- Two of these form a swinging arm that carries a rope sheave outside a lock housing.
- Datum: the shaft's axis, x toward the sheave's axle.
- Shaft end: a 10.9 mm square, flats parallel to x, with an M8 nut and washer.
- Axle: an M8 screw at (129, 0), or at (121.5, -10.5) for another rope spacing.
- The arm must stop at both ends of a 45 degree swing. A fixed 13 mm round screw head, 8 mm high, stands on the housing 33.2 mm from the shaft. Seen from the plate it moves from -54.6 to -9.6 degrees.
- The plate runs 1 mm off the housing.
- Sheave load 860 N, shared by two plates.
- Outdoors; 6,000 a year.

One fixed screw head can stop the arm both ways if it stands in an arc slot. The slot is 15 mm wide on the 33.2 mm radius, so the 13 mm head runs free along it, and its round ends are placed to meet the head exactly 45 degrees apart. The stop takes 430 N x 129 / 33.2, about 1.7 kN, and at least 12 mm of plate surrounds the slot's lower end.

The plate is 4 mm S355, which stays within the height of the head. A broached 11 mm square with 0.3 mm corners takes the torque of 55 Nm; the nut's clamping helps it.

Both axle holes are 8.5 mm. The web between them is 4.4 mm, just over the plate's thickness, and at least 7 mm remains to the outer edge. The outline is a smooth band round all these holes, without sharp corners.

It is laser cut, broached, tumbled and zinc plated; the same part serves both sides.

CAD program (OpenSCAD, mm):

```openscad
// Arm plate.

$fn = 96;

CLEAR_D = 8.5;
HEAD_D = 13;
PIVOT = [56, -40];
STOP = [23, -44];
ARM_ANGLE = 241.5;
ARM_LENGTH = 129;
SWING = 45;
PLATE_T = 4;

function angle_of(v) = atan2(v.y, v.x);

function polar(radius, angle) = radius * [cos(angle), sin(angle)];

reach = norm(STOP - PIVOT);
stop_angle = angle_of(STOP - PIVOT) - ARM_ANGLE;
STOP_ON_ARM = polar(reach, stop_angle);
ARM_OUTLINE = [[[0, 0], 23], [STOP_ON_ARM, 19.5], [[118, -2.5], 23], [[108, 5], 20.5]];
SPARE_HOLE = [121.5, -10.5];
SLOT_W = 15;
SEAT_SQUARE = 11;
SEAT_CORNER = 0.3;

// The outline of a band laid round circles (centre, radius).
module band(circles) {
    hull()
        for (c = circles)
            translate(c[0]) circle(r = c[1], $fn = 192);
}

inset = (SLOT_W - HEAD_D) / 2 / reach * 180 / PI;  // the slot's ends meet the stop screw's head
slot_start = stop_angle + inset;
slot_end = stop_angle + SWING - inset;
inner = reach - SLOT_W / 2;
outer = reach + SLOT_W / 2;

// Points along an arc, without its last one, where the next arc begins.
function arc(centre, radius, from, to, steps = 48) =
    [for (i = [0 : steps - 1]) centre + polar(radius, from + (to - from) * i / steps)];

module slot() {
    polygon(concat(
        arc([0, 0], outer, slot_start, slot_end),
        arc(polar(reach, slot_end), SLOT_W / 2, slot_end, slot_end + 180),
        arc([0, 0], inner, slot_end, slot_start),
        arc(polar(reach, slot_start), SLOT_W / 2, slot_start + 180, slot_start + 360)
    ));
}

module seat() {
    offset(r = SEAT_CORNER) offset(delta = -SEAT_CORNER)
        square(SEAT_SQUARE, center = true);
}

module holes() {
    for (p = [[ARM_LENGTH, 0], SPARE_HOLE])
        translate(p) circle(d = CLEAR_D);
}

linear_extrude(height = PLATE_T)
    difference() {
        band(ARM_OUTLINE);
        seat();
        slot();
        holes();
    }
```
